Eight thousand gas springs a year each need a carrier for the rod's seals, closing a 37 mm bore. Depths count from the mouth, where it ends flush. A 2 mm lock wire on a 37 mm circle lies 4.5 mm deep; the carrier must bear on it and keep it from closing. The 25 mm rod's head stops against the carrier at 14 mm. It holds a wiper (foot 32 × 1.5 mm, lip at least 0.5 mm deep), a slit guide band (28 mm outside, 3.9 mm wide), a U-ring (31 mm outside, 3.6 mm high, lips toward the gas) and, outside, a 33.5 × 2 mm O-ring with a 1 mm backup ring 34 mm inside. A soft dust cover, 2.8 mm high, fills the gap to the bore and needs a catch. At rest it passes 16.1 kN to the wire, and 28 kN at 480 bar.

Everything has to fit into 14 mm, so I overlap inner and outer grooves. From the mouth inward come the wiper groove at 0.8 mm, the guide at 3.1 mm and the seal recess at 8.4 mm. The O-ring groove, at 9 mm, lies round the seal recess and leaves 1.5 mm of wall. At 480 bar I estimate a local peak of 450 MPa in the seal recess, so I choose tempered 42CrMo4, turned from tube and blackened.

The shoulder has a 1 mm radius that cradles the wire. The neck above it is 34.9 mm across, 0.05 mm a side inside the wire, so the wire cannot close. A shallow groove in the neck catches the dust cover.

The seal is pushed in from the gas side over a bead 29 mm across, which holds it in its 31 mm recess. Slopes of 20° on the bead and the outer edge lead the seal and the housing in. The O-ring groove is 1.5 mm deep to the bore, a 25% squeeze.

The part in CadQuery (millimetres):

```python
"""Cartridge housing."""

import cadquery as cq
from math import radians, tan

STROKE = 80
TRAVEL = STROKE + 0.5  # with a reserve before the rod's head meets the floor
BREAK, LEAD_ANGLE = 0.2, 20  # broken edges; slopes that a seal rides over
BODY_L = 112
BORE_R = 18.5
FLOOR = 12.5
WIRE_R = 1
LOCK_DEPTH = 4.5
HEAD_H = 5
HOUSING_R, HOUSING_LEAD = BORE_R - 0.02, 0.7
HOUSING_L = BODY_L - FLOOR - TRAVEL - HEAD_H
NECK_R = BORE_R - WIRE_R - 0.05  # keeps the lock ring from closing
GLAND_R, GLAND_DEPTH, GLAND_W = 17, 9, 3.7  # for O-ring and backup ring
CATCH_R, CATCH_DEPTH, CATCH_W = NECK_R - 0.4, 1, 1.1  # for the dust cover's barb
OPENING_R, RIB_R, LAND_R = 14.8, 13, 12.7  # bores before the wiper, the guide and the seal
WIPER_R, WIPER_DEPTH, WIPER_W = 16, 0.8, 1.5
GUIDE_R, GUIDE_DEPTH, GUIDE_W = 14, 3.1, 4
SEAL_R, SEAL_DEPTH, SEAL_W = 15.5, 8.4, 4
RIM_R, RIM_LEAD = 14.5, 1.1  # a low bead that the seal is pushed in over
LEAD = tan(radians(LEAD_ANGLE))


def corners(body, *places):
    """The round edges at the given (radius, z) places."""
    return body.edges("%CIRCLE").filter(
        lambda e: any(abs(e.radius() - r) < 1e-3 and abs(e.Center().z - z) < 1e-3 for r, z in places)
    )


shoulder = -LOCK_DEPTH - WIRE_R
half = [
    # bore, from the opening down
    (OPENING_R, 0), (OPENING_R, -WIPER_DEPTH),
    (WIPER_R, -WIPER_DEPTH), (WIPER_R, -WIPER_DEPTH - WIPER_W),
    (RIB_R, -WIPER_DEPTH - WIPER_W), (RIB_R, -GUIDE_DEPTH),
    (GUIDE_R, -GUIDE_DEPTH), (GUIDE_R, -GUIDE_DEPTH - GUIDE_W),
    (LAND_R, -GUIDE_DEPTH - GUIDE_W), (LAND_R, -SEAL_DEPTH),
    (SEAL_R, -SEAL_DEPTH), (SEAL_R, -SEAL_DEPTH - SEAL_W),
    (RIM_R, -SEAL_DEPTH - SEAL_W), (RIM_R, RIM_LEAD - HOUSING_L),
    (RIM_R + RIM_LEAD * LEAD, -HOUSING_L),
    # outside, from the bottom up
    (HOUSING_R - HOUSING_LEAD * LEAD, -HOUSING_L), (HOUSING_R, HOUSING_LEAD - HOUSING_L),
    (HOUSING_R, -GLAND_DEPTH - GLAND_W), (GLAND_R, -GLAND_DEPTH - GLAND_W),
    (GLAND_R, -GLAND_DEPTH), (HOUSING_R, -GLAND_DEPTH),
    (HOUSING_R, shoulder), (NECK_R, shoulder),
    (NECK_R, -CATCH_DEPTH - CATCH_W), (CATCH_R, -CATCH_DEPTH - CATCH_W),
    (CATCH_R, -CATCH_DEPTH), (NECK_R, -CATCH_DEPTH), (NECK_R, 0),
]
housing = cq.Workplane("XZ").polyline(half).close().revolve(360, (0, 0, 0), (0, 1, 0))
housing = corners(housing, (NECK_R, shoulder)).fillet(WIRE_R)
housing = corners(
    housing, (NECK_R, 0), (OPENING_R, 0), (RIM_R, -SEAL_DEPTH - SEAL_W),
    (HOUSING_R, -GLAND_DEPTH), (HOUSING_R, -GLAND_DEPTH - GLAND_W),
).chamfer(BREAK)
housing = corners(
    housing, (SEAL_R, -SEAL_DEPTH), (SEAL_R, -SEAL_DEPTH - SEAL_W),
    (GLAND_R, -GLAND_DEPTH), (GLAND_R, -GLAND_DEPTH - GLAND_W),
).fillet(BREAK)

result = housing
```
